Each end of a worm's bearing sleeve is shut by a screwed cap, whose spigot pushes the bearing's outer ring home through a spacer. Lengths add up differently in every machine, so something between cap and sleeve must set how hard the cap pushes: a preload at one end, just a grip at the other.

What it meets:
- the cap's flange, 104 mm across, and its spigot, 79.85 mm;
- the sleeve's flat end, with a bore of 80 mm that is chamfered out to 84 mm;
- six M6 screws on a 92 mm circle, first at 30 degrees.

An O-ring on the spigot does the sealing. The fitter picks the thickness at assembly, starting from 0.5 mm. There are two per machine, 24 a year, plus spares in other thicknesses.

The piece is only a thickness, so it is a flat ring laser-cut from bright DC01 shim stock, which comes in fine steps. Other thicknesses use the same cutting file. It is left unpainted, because paint would add to the size it sets.

The outside is 104 mm, flush with the cap. The bore is 81 mm, which clears the spigot by about half a millimetre all round and still covers all of the sleeve's flat that lies under the cap, ending 1.5 mm in over its chamfer. The six holes are 7 mm for M6, so the ring drops over the screws without being fitted. That leaves 2 mm of metal inside the holes and 2.5 mm outside. It is enough, since the ring is only squeezed between two flat faces. It does not have to seal.

The part in CadQuery (millimetres):

```python
"""Cap shim."""

import cadquery as cq

WORM_BEARING = (40, 80, 24.75, 19)
CAP_D = 104
CAP_BOLTS = (92, 6, 30)
SHIM_T = 0.5
SHEET_HOLE = {5: 6, 6: 7}  # wider, for covers and shims

bolt_circle_d, bolt_count, first_angle = CAP_BOLTS

result = (
    cq.Workplane("XY")
    .circle(CAP_D / 2)
    .circle(WORM_BEARING[1] / 2 + 0.5)
    .polarArray(bolt_circle_d / 2, first_angle, 360, bolt_count)
    .circle(SHEET_HOLE[6] / 2)
    .extrude(SHIM_T)
)
```
